The deck is the floor of a humanoid robot's chest and joins it to the spine plate below. Count x from the robot's middle and y backward from the hip axis. The spine's top edge is 24 mm wide along x = 0, with M6 threads at y = -24, 2, 38 and 62 and 5 mm dowels at -11 and 50. Two side plates, 6 mm thick, stand on the deck at x = ±101, each with M3 threads at y = -12, 10 and 32 and 3 mm dowels at -1 and 21. An inertial sensor of 60 × 22 mm sits on top at y = -30, with M3 threads at x = ±24. The cables of each leg, up to 7 mm thick, come down near x = ±62, y = -22. The waist cover leaves about 235 by 165 mm. The arms can tilt the chest sideways with 100 N m. Build 150 a year.

Sideways tilt is the hard case, because the spine holds the deck only along a strip 24 mm wide. The 100 N m reach the side plates as 100 / 0.202 = 495 N up and down. At the spine's edge, 89 mm further in, that bends the deck with 44 N m. A plate 8 mm thick and 128 deep sees 32 MPa there, so the thickness is for stiffness rather than strength.

The four M6 screws heel over the spine's edge at 12 mm: 100 / 0.012 / 4 = 2.1 kN each. They are countersunk, which keeps the top free for equipment. The side plates are screwed from below, and dowels set both joints.

The outline is 212 mm wide with its corners cut off to follow the cover. Four holes of 24 mm let cables through, the front pair for the legs. It is a flat plate of 7075, milled with little waste.

CAD program (build123d, mm):

```python
"""Deck. x and y count as in the brief, and z counts up from the ground that the robot stands on."""

import math
from build123d import *

SHOULDER_Y = 10


def outline(corners):
    """A face through the corners (u, v) or (u, v, radius)."""
    points, ends, edges = [Vector(*c[:2]) for c in corners], [], []
    for k, (corner, p) in enumerate(zip(corners, points)):
        a, b = (points[k - 1] - p).normalized(), (points[(k + 1) % len(points)] - p).normalized()
        r, half = corner[2] if len(corner) > 2 else 0, math.radians(a.get_angle(b)) / 2
        ends.append((p + a * (r / math.tan(half)), p + (a + b).normalized() * (r / math.sin(half) - r), p + b * (r / math.tan(half))))
    for (start, middle, end), following in zip(ends, ends[1:] + ends[:1]):
        edges += [Edge.make_three_point_arc(start, middle, end)] if (end - start).length > 1e-6 else []
        edges += [Edge.make_line(end, following[0])] if (following[0] - end).length > 1e-6 else []
    return Face(Wire(edges))


def point(axis, spot, level):
    """Sketches across x are drawn in (y, z), across y in (x, z) and across z in (x, y)."""
    return Vector(*{"x": (level, *spot), "y": (spot[0], level, spot[1]), "z": (*spot, level)}[axis])


def prism(axis, sketch, start, end):
    plane = {"x": Plane.YZ.offset(start), "y": Plane.XZ.offset(-start), "z": Plane.XY.offset(start)}[axis]
    return Solid.extrude(sketch.moved(plane.location), point(axis, (0, 0), end - start))


def pad(axis, sketch, start, end):
    add(prism(axis, sketch, start, end))


def rounds(axis, spots, d, start, end):
    return [Solid.make_cylinder(d / 2, abs(end - start), Plane(point(axis, spot, start), z_dir=point(axis, (0, 0), end - start))) for spot in spots]


def holes(axis, spots, d, start, end):
    add(rounds(axis, spots, d, start, end), mode=Mode.SUBTRACT)


CLEAR = {2: 2.4, 2.5: 2.9, 3: 3.4, 4: 4.5, 5: 5.5, 6: 6.6, 8: 9}            # clearance holes
COUNTERBORE = {2: 4.6, 2.5: 5, 3: 6, 4: 7.5, 5: 9.5, 6: 11, 8: 14}
TIGHT = 0.02                    # a dowel's hole is reamed this much under in one piece and over in the other


def cones(axis, spots, d0, d1, start, end):
    return [Solid.make_cone(d0 / 2, d1 / 2, abs(end - start), Plane(point(axis, spot, start), z_dir=point(axis, (0, 0), end - start))) for spot in spots]


def screw_holes(axis, spots, m, face, head, through):
    """Clearance holes from the face, counterbored down to where the head bears, or countersunk if that is None."""
    holes(axis, spots, CLEAR[m], face, through)
    if head is None:
        add(cones(axis, spots, 2.24 * m, CLEAR[m], face, face + math.copysign(1.12 * m - CLEAR[m] / 2, through - face)), mode=Mode.SUBTRACT)
    elif head != face:
        holes(axis, spots, COUNTERBORE[m], face, head)


DECK_Z = 1010
PLATE = 8
KEEL_SCREWS = [(0, y) for y in (-24, 2, 38, 62)]
FRAME_DOWEL = 5
KEEL_DOWELS = [(0, -11), (0, 50)]
SIDE_X = 98
SIDE = 6
FRAME_SCREWS = [(s * (SIDE_X + SIDE / 2), SHOULDER_Y + y) for s in (1, -1) for y in (-22, 0, 22)]      # through the deck into the side plates
SIDE_DOWEL, SIDE_DOWELS = 3, [(s * (SIDE_X + SIDE / 2), SHOULDER_Y + y) for s in (1, -1) for y in (-11, 11)]
IMU_Y, IMU_TAPS = -30, [(-24, 0), (24, 0)]
DECK_WAYS = [(62, -22), (44, 50)]

with BuildPart() as part:
    pad("z", outline([(106, -24, 8), (106, 50, 8), (60, 78, 15), (-60, 78, 15), (-106, 50, 8), (-106, -24, 8), (-60, -50, 15), (60, -50, 15)]), DECK_Z, DECK_Z + PLATE)
    screw_holes("z", KEEL_SCREWS, 6, DECK_Z + PLATE, None, DECK_Z)
    holes("z", KEEL_DOWELS, FRAME_DOWEL - TIGHT, DECK_Z, DECK_Z + PLATE)
    holes("z", FRAME_SCREWS, CLEAR[3], DECK_Z, DECK_Z + PLATE)
    holes("z", SIDE_DOWELS, SIDE_DOWEL - TIGHT, DECK_Z, DECK_Z + PLATE)
    holes("z", [(x, IMU_Y) for x, y in IMU_TAPS], CLEAR[3], DECK_Z, DECK_Z + PLATE)
    holes("z", [(s * x, y) for s in (1, -1) for x, y in DECK_WAYS], 24, DECK_Z, DECK_Z + PLATE)      # cable ways

result = part.part
```
